- Job: the handle by which people push and steer a wheeled foundry machine of up to 730 kg.
- Neighbours: two horizontal 50 mm square tubes, centred 110 mm to each side of the handle's middle. Their ends will be shaped to fit the handle.
- Load: 500 N by hand, at worst all of it at one end while turning.
- Gloved hands need at least 100 mm of free grip outside each tube, and room between them.
- The handle must stay within the machine's 650 mm wide deck.
- Foundry air, warm and dusty.
- 60 a year.

Two people in gloves should be able to grip this handle outside its supports. The supports' outer faces are 270 mm apart, so a 500 mm bar leaves 115 mm at each end and 170 mm between them. It stays inside the 650 mm deck.

I use round S235 tube, 32 mm across with a 2 mm wall. It fills a gloved hand, and it is only sawn to length and deburred. The worst case is 500 N at the very end, 115 mm from the support: 57.5 N m on a section modulus of 1,330 mm³, or 43 MPa. That is under a fifth of the yield strength. A solid bar would add weight for nothing.

The tube has no holes or bends. It is welded into the shaped ends of the two supports and painted with the frame. The ends stay open.

The model, in CadQuery:

```python
"""Push bar."""

import cadquery as cq

POST_WALL = 2
HANDLE_D = 32
HANDLE_L = 500


def pipe(d, wall, z0, z1):
    return (
        cq.Workplane("XY", origin=(0, 0, z0))
        .circle(d / 2)
        .circle(d / 2 - wall)
        .extrude(z1 - z0)
    )


bar = pipe(HANDLE_D, POST_WALL, -HANDLE_L / 2, HANDLE_L / 2)

result = bar
```
